- Keeps irrigation water from creeping between a field robot's flat metal deck and the plastic body that stands on it.
- Datum: the deck's middle line, and x from the middle of the wheelbase, rearward positive.
- The body is held by 18 screw posts in 12 mm holes. They lie on a rectangle: x = -284 and 314, y = ±170 mm.
- The deck ends at x = -306 and 334; its half width is 191 mm at the front corners and more elsewhere.
- The gap between deck and body is 4.1 mm once the screws are tight. Each screw can spare 50 N.
- The body creeps up to 1.8 mm sideways with heat.
- -10 to 40 °C, sun, fertiliser; 50 a year.

Water must be stopped before it reaches the screw holes, so the seal runs outside all of them as one closed ring. Strips would leave four joints at the corners.

I cut it flat by laser from closed-cell EPDM foam, which stands weather and doesn't soak up water. No tool is needed for 50 a year.

The inner edge lies 6.5 mm outside the screw lines, just clear of the 12 mm holes. The ring is 10 mm wide, so it measures 631 × 373 mm outside and stays on the deck all round.

It is 6 mm thick and is squeezed to 4.1 mm, about a third, which also takes up an uneven moulded floor. The screws give 18 × 50 = 900 N over some 19,500 mm², or 46 kPa, so the foam must be a soft grade. Soft foam also shears with the 1.8 mm of heat movement.

The model, in build123d:

```python
"""Deck gasket. A narrow ring under the tub's walls, outside all holes; it takes 50 N from each screw."""

from build123d import *

FOAM_T = 6
FOAM_W = 10
STRIP_X = (-284, 314)
STRIP_Y = 170
FLOOR_MID = sum(STRIP_X) / 2
TUB_BOLT_HOLE = 12  # 2.4 of room round each standoff: the corners move 1.8 against the deck in 35 K


def round_screws(out):
    """The rectangle that lies so far outside the lines of the tub's screws."""
    with BuildSketch(mode=Mode.PRIVATE) as outline:
        with Locations((FLOOR_MID, 0)):
            RectangleRounded(STRIP_X[1] - STRIP_X[0] + 2 * out, 2 * (STRIP_Y + out), abs(out))
    return outline.sketch


inside, outside = [round_screws(TUB_BOLT_HOLE / 2 + 0.5 + w) for w in (0, FOAM_W)]
with BuildPart() as gasket:
    extrude(outside, amount=FOAM_T)
    extrude(inside, amount=FOAM_T, mode=Mode.SUBTRACT)

result = gasket.part
```
